- Joins a drive rod to a cast-iron fork in a robot arm; the rod swings on it all day.
- Measured from the fork's middle, each ear runs from 27 to 62 mm, with a 40 mm bore right through. The ears' outer faces are flat and 98 across. The right one has an M6 thread, 14 deep, 28 mm from the bore's centre.
- In the middle sits a roller bearing's inner ring, 40 bore and 21 wide, with a loose spacer of the same bore on each side.
- The rod pulls or pushes with up to 52 kN, reversing.
- Nothing may turn or creep in the bores.
- The pin goes in from the right. Fitters must get it out again on site, without heat or hammering.
- Yearly need: 2,400.

Each ear takes half of the 52 kN. Over a 40 mm section that is only 21 MPa of shear, so bending decides. With the ears' forces taken at their middles, 44.5 mm out, the moment is about 1.0 kN m and the stress 162 MPa. Quenched and tempered 42CrMo4 suits a reversing load of that size.

The shank is ground to 40.02 mm, 0.02 over the bores, so it grips ears, spacers and inner ring alike. It is 124 mm long and ends flush with the far ear.

A tight pin needs a way in and out. Each end has an M16 thread, 20 deep, for a puller or draw bolt. These threads stay out of the middle, where bending is highest.

A head of 70 × 4 mm stops the pin at the right depth. One M6 screw through the head, 28 mm off centre, keeps it from turning or backing out. The pin is turned from bar in one piece with its head.

The model, in FreeCAD:

```python
"""Fork pin.

z = 0 lies under its head, on the right ear's outer face, 62 mm from the fork's middle. The shank points to -z.
"""

import math

import FreeCAD as App
import Part
from FreeCAD import Vector

LEAD_IN = 1
PITCH = {3: 0.5, 4: 0.7, 5: 0.8, 6: 1, 8: 1.25, 10: 1.5, 12: 1.75, 16: 2, 24: 3}
CLEARANCE = {3: 3.4, 4: 4.5, 5: 5.5, 6: 6.6, 8: 9, 10: 11, 12: 13.5, 16: 17.5, 24: 25}
JOURNAL_PRESS = 0.02
FORK_SIDE = 62
EYE_BEARING = (40, 68, 21)


def polar(radius, angle):
    return (radius * math.cos(math.radians(angle)), radius * math.sin(math.radians(angle)))


def tapped_hole(mouth, inward, d, depth):
    """A cutter for a blind tapped hole: the thread at its major diameter, then the core drilled on."""
    pitch = PITCH[d]
    core = round(d - pitch, 1)
    drilled = depth + 3 * pitch
    thread = Part.makeCylinder(d / 2, depth + 0.5, mouth - inward * 0.5, inward)
    drill = Part.makeCylinder(core / 2, drilled, mouth, inward)
    return thread.fuse(drill)


PIN_HEAD = (70, 4)
FORK_PIN_D = EYE_BEARING[0] + JOURNAL_PRESS  # drawn into ears, spacers and inner ring by its puller thread
PULLER_TAPS = [
    tapped_hole(Vector(0, 0, PIN_HEAD[1]), Vector(0, 0, -1), 16, 20),
    tapped_hole(Vector(0, 0, -2 * FORK_SIDE), Vector(0, 0, 1), 16, 20),
]
PIN_LOCK_HOLE = Part.makeCylinder(CLEARANCE[6] / 2, PIN_HEAD[1] + 1, Vector(*polar(28, 40), -0.5))


def make_fork_pin():
    shank = Part.makeCylinder(FORK_PIN_D / 2, 2 * FORK_SIDE, Vector(0, 0, -2 * FORK_SIDE))
    head = Part.makeCylinder(PIN_HEAD[0] / 2, PIN_HEAD[1])
    pin = shank.fuse(head).removeSplitter()
    rims = [e for e in pin.Edges
            if abs(e.CenterOfMass.z + 2 * FORK_SIDE) < 1e-4 or abs(e.CenterOfMass.z - PIN_HEAD[1]) < 1e-4]
    pin = pin.makeChamfer(LEAD_IN, rims)
    for cutter in PULLER_TAPS + [PIN_LOCK_HOLE]:
        pin = pin.cut(cutter)
    return pin.removeSplitter()


result = make_fork_pin()
Part.show(result)
```
